This piece joins a robot's roll reducer to the forearm 228 mm ahead of it, turns with them, and leaves 80 mm clear inside for cables, some of them coiled, of which four leave in front through a hole 51 mm off the axis. Behind, it fits a Ø160 mm output ring, 28 mm long, with seven M5 on a 150 mm circle at 57, 79, 101, 123, 237, 270 and 303° and a 5 mm pin at 180°, takes a Ø92 guide bush with a 4 mm rim, and must clear a fixed casing 32 mm behind the output face. That casing has half of the axis's zero mark, a slot 6.35 mm wide at 180°; the other half belongs on this piece. In front, the forearm has a Ø128 recess 3 mm deep, five M6 screws on 142 mm at −115, −79, −43, −7 and 29°, a 6 mm dowel there at 205°, and M6 threads on 194 mm at 130, 155 and 180°; the load is up to 1030 N m of bending and 120 of twist, for 300 a year.

A tube with a flange at each end is the direct way to carry bending and let cables through. I cast it in A356 on one core, have it heat treated to T6, turn both ends and drill it. The tube is Ø104 outside and Ø88 inside. 1030 N m over its 53.8 cm³ makes 19 MPa against a yield of 165. A rib on either side stiffens it sideways.

The rear cup slips over the output ring and ends 2 mm short of the casing. The seven M5 heads sit in front of its 10 mm floor, where the front flange would hide them. So that flange has a 9 mm hole in line with each, through which screw and driver pass. A turned groove takes the sloping cast face down to a flat seat for the heads.

The front flange is 35 mm thick, with a 2.5 mm spigot for the forearm's recess. It has a lobe on one side only, for the three outer screws. The bore flares to Ø120 there, so the cables can move out to their hole.

The model, in build123d:

```python
"""Forearm sleeve.

Its axis is y and its front lies toward -y; the reducer's output face is at y = -302. Angles run from +x toward +z.
"""

from collections import namedtuple
from dataclasses import dataclass
from functools import cache
from math import cos, radians, sin
from build123d import *

WAYS = {sign + axis: Vector(way) * (1 if sign == "+" else -1) for sign in "+-" for axis, way in zip("XYZ", ((1, 0, 0), (0, 1, 0), (0, 0, 1)))}
PITCH = {3: 0.5, 4: 0.7, 5: 0.8, 6: 1.0, 8: 1.25, 10: 1.5, 12: 1.75}
CLEAR = {3: 3.4, 4: 4.5, 5: 5.5, 6: 6.6, 8: 9.0, 10: 11.0, 12: 13.5}
DRILL_POINT = 0.3  # height of a 118 degree point, in diameters
WIDE_SLIP = 0.12  # play of the large spigots in milled castings
TIGHT = 0.01  # interference of bearing seats and dowels
STOCK = 3  # left on cast faces that are machined
MARK, MARK_DEPTH = 6.35, 3  # the slots of the zero marks
CUT, KEEP, APART = Mode.SUBTRACT, Mode.INTERSECT, Mode.PRIVATE


def polar(radius, angle, centre=(0, 0)):
    return centre[0] + radius * cos(radians(angle)), centre[1] + radius * sin(radians(angle))


def circle_of(pcd, angles, centre=(0, 0)):
    return [polar(pcd / 2, angle, centre) for angle in angles]


def evenly(count, first=0):
    return [first + 360 * k / count for k in range(count)]


def point(way, level, at=(0, 0)):
    u, v = at
    return Vector({"X": (level, u, v), "Y": (u, level, v), "Z": (u, v, level)}[way[-1]])


def stand(way, level=0, at=(0, 0), turn=0):
    """The place of a part whose own z points that way."""
    return Plane(point(way, level, at), WAYS["+Y" if way[1] == "X" else "+X"], WAYS[way]).location * Rot(0, 0, turn)


def outline(corners):
    """A sketch through corners (u, v), or (u, v, radius) where they are rounded."""
    turning = sum(a[0] * b[1] - a[1] * b[0] for a, b in zip(corners, [*corners[1:], corners[0]]))
    with BuildSketch() as sketch:
        Polygon(*[corner[:2] for corner in corners[:: 1 if turning > 0 else -1]], align=None)
        for u, v, *radius in corners:
            if radius and radius[0]:
                fillet(sketch.vertices().sort_by_distance((u, v))[0], radius[0])
    return sketch.sketch


def disc(d, at=(0, 0)):
    with BuildSketch() as sketch:
        with Locations(at):
            Circle(d / 2)
    return sketch.sketch


def pad(axis, sketch, start, end, draft=0, edge=0, mode=Mode.ADD):
    """Extrudes a sketch between two levels of an axis; edge rounds the far end."""
    way = WAYS[("+" if end > start else "-") + axis]
    plane = {"X": Plane.YZ, "Y": Plane.XZ, "Z": Plane.XY}[axis]
    faces = [Pos(point(axis, start)) * (plane * face) for face in sketch.faces()]
    faces = [face if face.normal_at().dot(way) > 0 else -face for face in faces]
    solids = extrude(faces, abs(end - start), dir=way, taper=draft, mode=APART).solids()
    if edge:
        solids = [solid.fillet(edge, solid.faces().sort_by(Axis((0, 0, 0), way))[-1].edges()) for solid in solids]
    return solids[0] if mode == APART else add(solids, mode=mode)


def turned(axis, section, at=(0, 0), mode=Mode.ADD):
    """Revolves a section of corners (diameter, level), or (diameter, level, radius)."""
    place = Plane(stand("+" + axis, 0, at))
    face = Plane(place.origin, place.x_dir, -place.y_dir) * outline([(d / 2, *rest) for d, *rest in section])
    solid = revolve(face, Axis(place.origin, place.z_dir), mode=APART).solid()
    return solid if mode == APART else add(solid, mode=mode)


@dataclass
class Holes:
    """Holes made from one side. level is their mouth; spot is (diameter, height) of a counterbore above it."""

    way: str
    level: float
    at: list
    d: float
    depth: float
    kind: str = "drilled"
    through: bool = False
    spot: tuple = ()
    fine: float = 0
    runout: float = 3  # pitches drilled beyond a blind thread

    @property
    def pitch(self):
        return self.fine or PITCH[self.d]

    @property
    def drill(self):
        return {"drilled": lambda: self.d, "reamed": lambda: round(self.d - 0.2, 1), "tapped": lambda: round(self.d - self.pitch + 0.01, 1)}[self.kind]()

    @property
    def drilled_depth(self):
        return self.depth if self.through or self.kind == "drilled" else self.depth + (self.runout * self.pitch if self.kind == "tapped" else 1)

    def tools(self):
        section = [(0, 0.5), (self.d, 0.5)] if not self.spot else [(0, self.spot[1]), self.spot, (self.spot[0], 0), (self.d, 0)]
        if self.through:
            section += [(self.d, -self.depth - 0.5), (0, -self.depth - 0.5)]
        else:
            step = [] if self.kind == "drilled" else [(self.drill, -self.depth), (self.drill, -self.drilled_depth)]
            section += [(self.d, -self.depth), *step, (0, -self.drilled_depth - DRILL_POINT * self.drill)]
        tool = turned("Z", section, mode=APART)
        return [stand(self.way, self.level, at) * tool for at in self.at]

    def threads(self):
        mouths = [point(self.way, self.level, at) for at in self.at] * (self.kind == "tapped")
        return [{"male": False, "d": self.d, "pitch": self.pitch, "from": list(p), "to": list(p - WAYS[self.way] * self.depth)} for p in mouths]


@dataclass
class Bore:
    """A round seat from its mouth at level down to floor, with a lead-in chamfer; rise clears the stock above it."""

    way: str
    level: float
    floor: float
    d: float
    at: tuple = (0, 0)
    lead: float = 0.5
    rise: float = 0

    def tools(self):
        depth, mouth = abs(self.level - self.floor), self.d + 2 * self.lead
        top = [(0, self.rise), (mouth, self.rise)] if self.rise else [(0, 0)]
        side = [(mouth, 0), (self.d, -self.lead)] if self.lead else [] if self.rise else [(self.d, 0)]
        return [stand(self.way, self.level, self.at) * turned("Z", [*top, *side, (self.d, -depth), (0, -depth)], mode=APART)]


@dataclass
class Skim:
    """A milled face at level: all that stands on it within the sketch is taken off."""

    way: str
    level: float
    sketch: Sketch
    rise: float = 12

    def tools(self):
        return [pad(self.way[1], self.sketch, self.level, self.level + self.rise * (1 if self.way[0] == "+" else -1), mode=APART)]


@dataclass
class Mark:
    """Half of an axis's zero mark: a radial slot in the face at level. At zero a gauge key slides into both halves"""

    way: str
    level: float
    radii: tuple
    angle: float
    centre: tuple = (0, 0)

    @property
    def line(self):
        return [polar(radius, self.angle, self.centre) for radius in self.radii]

    @property
    def floor(self):
        return self.level - MARK_DEPTH * (1 if self.way[0] == "+" else -1)

    def tools(self):
        with BuildSketch() as slot:
            with Locations(polar(sum(self.radii) / 2, self.angle, self.centre)):
                SlotCenterToCenter(self.radii[0] - self.radii[1], MARK, rotation=self.angle)
        return Skim(self.way, self.floor, slot.sketch, MARK_DEPTH + 1).tools()


def machine(*features):
    add([tool for feature in features for tool in feature.tools()], mode=CUT)


def tapped(way, level, at, d, depth, **more):
    return Holes(way, level, at, d, depth, "tapped", **more)


def clearance(way, level, at, screw, depth, **more):
    return Holes(way, level, at, CLEAR[screw], depth, through=True, **more)


def reamed(way, level, at, d, depth, **more):
    return Holes(way, level, at, d, depth, "reamed", **more)


MARK_ANGLES = {"J1": 270, "J2": 225, "J3": 0, "J4": 180, "J5": 0, "J6": 270}
RV_DOWEL = 8
SW32_OD = 160
SW32_OUT_PCD = 150
SW32_OUT_ANGLES = (57, 79, 101, 123, 237, 270, 303)
SW32_DOWEL = circle_of(SW32_OUT_PCD, [180])
SW32_OUT_HOLES = circle_of(SW32_OUT_PCD, SW32_OUT_ANGLES)
J4_BARREL = 174
J4_OUT_Y = -302
GUIDE_BUSH = 92
GUIDE_BUSH_SEAT = J4_OUT_Y - 5
SLEEVE_REAR, SLEEVE_FRONT, SLEEVE, SLEEVE_IN, ROLL_FLANGE = (-272, -312), (-495, -530), 104, 88, 172
SLEEVE_RIB, SLEEVE_RIB_HALF, ROLL_PILOT, ROLL_PILOT_H = (69, 62), 22, 128, 2.5
SLEEVE_HEAD_ROOM, HEAD_GROOVE, DRIVER_HOLE = (139, 178), 6, 9  # the screw heads' faces are turned down to these diameters
ROLL_PCD = 142
ROLL_ANGLES = evenly(10, -115)[:5]
LOBE_PCD, LOBE_ANGLES, LOBE_EDGE = 194, (130, 155, 180), 11  # these three screws come from the rear, outside the rear flange
ROLL_BOLTS = circle_of(ROLL_PCD, ROLL_ANGLES)
LOBE_BOLTS = circle_of(LOBE_PCD, LOBE_ANGLES)
ROLL_DOWEL = circle_of(ROLL_PCD, [205])
LOBE_SWING = LOBE_PCD + 2 * LOBE_EDGE + 4
Diamond = namedtuple("Diamond", "shank shank_l head head_l land grams")
DIAMONDS = {"Bracket diamond pin": Diamond(4, 7.5, 5.97, 7.5, 1, 1.7), "Tray diamond pin": Diamond(4, 4.5, 5.96, 9, 1, 1.6), "Cover diamond pin": Diamond(5, 5.5, 3.94, 4.5, 0.7, 1.1),
            "Output dowel": Diamond(RV_DOWEL, 9.5, 7.98, 10.5, 1.5, 6.2), "Sleeve dowel": Diamond(5, 5.5, 4.98, 8, 1, 1.6)}
BRACKET_DIAMOND, TRAY_DIAMOND, COVER_DIAMOND, OUTPUT_DIAMOND, SLEEVE_DIAMOND = DIAMONDS.values()
DIAMOND_SUNK = 0.5


def roll_lobe():
    """Widens the front flange, and the forearm's that meets it, for the three outer screws"""
    root = ROLL_FLANGE / 2 - LOBE_EDGE - 2
    with BuildSketch() as lobe:
        add(outline([(0, 0), polar(root, LOBE_ANGLES[0] - 35), *LOBE_BOLTS, polar(root, LOBE_ANGLES[-1] + 35)]))
        offset(amount=LOBE_EDGE)
    return lobe.sketch


@cache
def sleeve_form():
    (rear, rear_face), (front_face, front) = SLEEVE_REAR, SLEEVE_FRONT
    with BuildSketch() as beyond:
        add(disc(LOBE_SWING + 2))
        add([disc(ROLL_FLANGE), roll_lobe()], mode=CUT)
    with BuildPart() as form:
        turned("Y", [(0, rear + 4), (SW32_OD - 8, rear + 4), (J4_BARREL + 4, rear + 2), (J4_BARREL + 4, rear_face - 1.5), (SLEEVE_HEAD_ROOM[0] - 3, rear_face - 5), (SLEEVE, rear_face - 9, 10),
                     (SLEEVE, front_face + 12, 10), (LOBE_SWING, front_face + 1.5), (LOBE_SWING, front - 7), (0, front - 7)])
        pad("Y", beyond.sketch, front - 8, front_face + 12, mode=CUT)
        pad("X", outline([(front - 6, 0), (front - 4, 100), (front - 8, 100), (front - 8, -100), (front - 4, -100)]), -LOBE_SWING, LOBE_SWING, mode=CUT)  # draft on the front face
        rib = outline([(-SLEEVE_RIB[0], rear_face), (SLEEVE_RIB[0], rear_face), (SLEEVE_RIB[1], front_face), (-SLEEVE_RIB[1], front_face)])
        for side in (1, -1):
            half = pad("Z", rib, 0, side * SLEEVE_RIB_HALF, 3, mode=APART)
            add(half.fillet(10, half.faces().sort_by(Axis.Z)[-1 if side > 0 else 0].edges().sort_by(SortBy.LENGTH)[-2:]))
    return form.part


@cache
def sleeve_room():
    """The bore flares at the front, where the wrist's cables leave it"""
    rear, front, cup = SLEEVE_REAR[0], SLEEVE_FRONT[1], SW32_OD - 2 * STOCK
    with BuildPart() as room:
        turned("Y", [(0, rear + 4), (cup, rear + 4), (cup, J4_OUT_Y + STOCK), (SLEEVE_IN, J4_OUT_Y + STOCK, 3), (SLEEVE_IN, SLEEVE_FRONT[0] + 4, 20), (ROLL_PILOT - 8, front + 12, 20),
                     (ROLL_PILOT - 8, front - 7), (0, front - 7)])
    return room.part


SLEEVE_CUP = Bore("+Y", SLEEVE_REAR[0], J4_OUT_Y, SW32_OD, lead=1, rise=6)
SLEEVE_BUSH_SEAT = Bore("+Y", J4_OUT_Y, GUIDE_BUSH_SEAT, GUIDE_BUSH)
SLEEVE_REAR_HOLES = clearance("+Y", J4_OUT_Y, SW32_OUT_HOLES, 5, J4_OUT_Y - SLEEVE_REAR[1])
SLEEVE_REAR_DOWEL = reamed("+Y", J4_OUT_Y, SW32_DOWEL, SLEEVE_DIAMOND.shank - TIGHT, SLEEVE_DIAMOND.shank_l + DIAMOND_SUNK)
SLEEVE_FRONT_HOLES = clearance("-Y", SLEEVE_FRONT[1], LOBE_BOLTS, 6, SLEEVE_FRONT[0] - SLEEVE_FRONT[1])
SLEEVE_FRONT_TAPS = tapped("-Y", SLEEVE_FRONT[1], ROLL_BOLTS, 6, 20)
SLEEVE_DRIVER_HOLES = Holes("-Y", SLEEVE_FRONT[1], SW32_OUT_HOLES, DRIVER_HOLE, SLEEVE_FRONT[0] - SLEEVE_FRONT[1] + 10, through=True)  # the rear screws and their driver pass here
SLEEVE_MARK = Mark("+Y", SLEEVE_REAR[0], (J4_BARREL / 2 + 6, SW32_OD / 2 - 1), MARK_ANGLES["J4"])
SLEEVE_DOWEL = reamed("-Y", SLEEVE_FRONT[1], ROLL_DOWEL, 6 - TIGHT, 12)


@cache
def make_forearm_sleeve():
    (rear, rear_face), (front_face, front) = SLEEVE_REAR, SLEEVE_FRONT
    spigot, nose = ROLL_PILOT - WIDE_SLIP, front - ROLL_PILOT_H
    with BuildPart() as sleeve:
        add(sleeve_form())
        add(sleeve_room(), mode=CUT)
        turned("Y", [(0, rear), (J4_BARREL - 2, rear), (J4_BARREL, rear - 1), (J4_BARREL, rear_face), (SLEEVE_HEAD_ROOM[0], rear_face), (SLEEVE_HEAD_ROOM[0], rear_face - HEAD_GROOVE),
                     (SLEEVE_HEAD_ROOM[1], rear_face - HEAD_GROOVE), (SLEEVE_HEAD_ROOM[1], front_face),
                     (LOBE_SWING, front_face), (LOBE_SWING, front), (spigot, front), (spigot, nose + 0.5), (spigot - 1, nose), (0, nose)], mode=KEEP)
        machine(SLEEVE_CUP, SLEEVE_BUSH_SEAT, SLEEVE_REAR_HOLES, SLEEVE_REAR_DOWEL, SLEEVE_FRONT_HOLES, SLEEVE_FRONT_TAPS, SLEEVE_DRIVER_HOLES, SLEEVE_DOWEL, SLEEVE_MARK)
    return sleeve.part


def on(frame, way, level, points):
    return [frame * stand(way, level, at) for at in points]


def mouths(frame, holes):
    return on(frame, holes.way, holes.level, holes.at)


result = make_forearm_sleeve()
```
